This gear drives the output of a small servo, so it has the hardest-worked teeth in the train. It runs free on a fixed 1 mm steel pin and stands on the gear below, at z = 0. A cover socket closes the pin at z 6.1; keep 0.2 mm of end float.

Its partners share an axis 6 mm away and are both glass-filled nylon. Driving it: 10 teeth, module 0.3, shift +0.35, up to z 1.8, reduction 3:1. Driven by it: 24 teeth, module 0.375, shift -0.1, z 1.8 to 5.65, reduction 3:1. Pressure angle 25°.

Stall puts 0.07 N m through it, and the last mesh then carries 47 N. Free speed is 375 rpm, greased. The side walls are 5.1 mm from the pin; above z 2.6 the cover closes in to 4.25 mm across. One per servo, 200,000 servos a year.

Glass-filled PBT is strong enough to consider for 47 N on one small tooth, and it differs from the nylon on both sides. Wheel and pinion are one moulding, with 30 and 8 teeth from the two 3:1 steps.

Eight teeth at module 0.375 measure 3.8 mm across the tips, which fits the 4.25 mm cover. The roots are full rounds to ease the stress there, and 0.61 mm of plastic remains between root and bore. The pinion stands 0.25 mm above the wheel it drives, so the whole 3.85 mm face stays in mesh.

The wheel needs less width, 1.55 mm, since its teeth see about 0.07 N m / 4.5 mm = 16 N. That leaves 0.25 mm under the output wheel. Overall height is 5.9 mm, for 0.2 mm of float, and the bore is 1.04 mm.

The model, in FreeCAD:

```python
"""Third gear."""

import math
import FreeCAD as App
import Part
from FreeCAD import Vector

BOTTOM_H = 4.4
MIDDLE_H = 10.2
DECK_DROP = 0.2  # the deck lies below the upper seam
SMALL_CHAMFER = 0.08
STAGE_1, STAGE_2, STAGE_3, STAGE_4 = (0.2, 9, 48), (0.25, 9, 39), (0.3, 10, 30), (0.375, 8, 24)
PRESSURE_ANGLE = 25  # for strong roots on few teeth
PINION_FORMS = {STAGE_1: (0.7, 0.75, 1.2), STAGE_2: (0.85, 0.7, 1.25), STAGE_3: (0.35, 0.9, 0.8), STAGE_4: (0.1, 0.95, 0.55)}
WHEEL_FORMS = {STAGE_1: (-0.7, 1.3, 0.5), STAGE_2: (-0.85, 1.3, 0.35), STAGE_3: (-0.35, 1, 0.65), STAGE_4: (-0.1, 0.9, 0.75)}
BACKLASH = 0.1  # in modules
FACE_1, FACE_2, FACE_3, FACE_4 = 0.8, 0.95, 1.55, 3.85  # wheel widths
END_FLOAT = 0.2
WHEEL_GAP = 0.25
PAD_H = 0.15
PINION_OVER = 0.25  # the last pinion stands above its wheel
BORE_PLAY = 0.04
DIMPLE_D, DIMPLE_H, GATE_RING_R, GATES = 1.3, 0.35, 2.4, 3  # the scars of the gates lie sunk
PIN_D = 1
CASE_SCREW = (1, 18, 2.2, 0.9)
CASE_Z = CASE_SCREW[3]  # the servo stands on its screw heads
LOWER_SEAM_Z = CASE_Z + BOTTOM_H
UPPER_SEAM_Z = LOWER_SEAM_Z + MIDDLE_H
DECK_Z = UPPER_SEAM_Z - DECK_DROP
GEAR_1_Z = DECK_Z + PAD_H
GEAR_2_Z = GEAR_1_Z + FACE_1 + WHEEL_GAP
GEAR_3_Z = GEAR_2_Z + FACE_2 + WHEEL_GAP
OUTPUT_Z = GEAR_3_Z + FACE_3 + WHEEL_GAP
SOCKET_Z = OUTPUT_Z + FACE_4 + PINION_OVER + END_FLOAT


def polar(radius, degrees):
    return Vector(radius * math.cos(math.radians(degrees)), radius * math.sin(math.radians(degrees)), 0)


def rims(part, z, radius):
    """The round edges of that radius at height z."""
    return [e for e in part.Edges if isinstance(e.Curve, Part.Circle) and abs(e.Curve.Center.z - z) < 1e-4 and abs(e.Curve.Radius - radius) < 0.02]


def spline(points):
    curve = Part.BSplineCurve()
    curve.interpolate(points)
    return curve.toShape()


def involute_teeth(module, teeth, form, first):
    """Spur teeth whose flanks run into one full round at the root; one tooth points to the angle first."""
    shift, addendum, depth = form
    pressure = math.radians(PRESSURE_ANGLE)
    base = module * teeth / 2 * math.cos(pressure)
    tip, foot = module * (teeth / 2 + shift + addendum), module * (teeth / 2 + shift - depth)
    thickness = math.pi / 2 + 2 * shift * math.tan(pressure) - BACKLASH / 2

    def roll(radius):
        return math.acos(min(base / radius, 1))

    def half_angle(radius):
        return math.degrees(thickness / teeth + math.tan(pressure) - pressure - math.tan(roll(radius)) + roll(radius))

    start, pitch = max(base, foot), 360 / teeth
    half_gap = math.radians(pitch / 2 - half_angle(foot))
    root = foot * (math.cos(roll(foot)) - math.sin(half_gap)) / math.cos(roll(foot) + half_gap)
    flank = [start + (tip - start) * (k / 5) ** 2 for k in range(6)]
    edges = []
    for at in (first + k * pitch for k in range(teeth)):
        rising = [polar(r, at - half_angle(r)) for r in flank]
        falling = [polar(r, at + half_angle(r)) for r in reversed(flank)]
        if foot < start:
            edges.append(Part.LineSegment(polar(foot, at - half_angle(foot)), rising[0]).toShape())
        edges.append(spline(rising))
        edges.append(Part.Arc(rising[-1], polar(tip, at), falling[0]).toShape())
        edges.append(spline(falling))
        if foot < start:
            edges.append(Part.LineSegment(falling[-1], polar(foot, at + half_angle(foot))).toShape())
        edges.append(Part.Arc(polar(foot, at + half_angle(foot)), polar(root, at + pitch / 2), polar(foot, at + pitch - half_angle(foot))).toShape())
    return Part.Face(Part.Wire(edges))


def pinion_teeth(stage, first=90):
    return involute_teeth(stage[0], stage[1], PINION_FORMS[stage], first)


def wheel_teeth(stage, toward=90):
    """A gap points toward the pinion that drives it."""
    return involute_teeth(stage[0], stage[2], WHEEL_FORMS[stage], toward + 180 / stage[2])


wheel = wheel_teeth(STAGE_3, toward=-90)
face = FACE_3
pinion = pinion_teeth(STAGE_4)
height = SOCKET_Z - GEAR_3_Z - END_FLOAT
shaft_d = PIN_D

gear = wheel.extrude(Vector(0, 0, face)).fuse(pinion.extrude(Vector(0, 0, height))).removeSplitter()
gear = gear.cut(Part.makeCylinder((shaft_d + BORE_PLAY) / 2, height + 2, Vector(0, 0, -1)))
gear = gear.makeChamfer(SMALL_CHAMFER, rims(gear, 0, (shaft_d + BORE_PLAY) / 2))
for k in range(GATES):
    gear = gear.cut(Part.makeCone(DIMPLE_D / 2, DIMPLE_D / 2 - DIMPLE_H, DIMPLE_H, polar(GATE_RING_R, k * 360 / GATES)))

result = gear
Part.show(result)
```
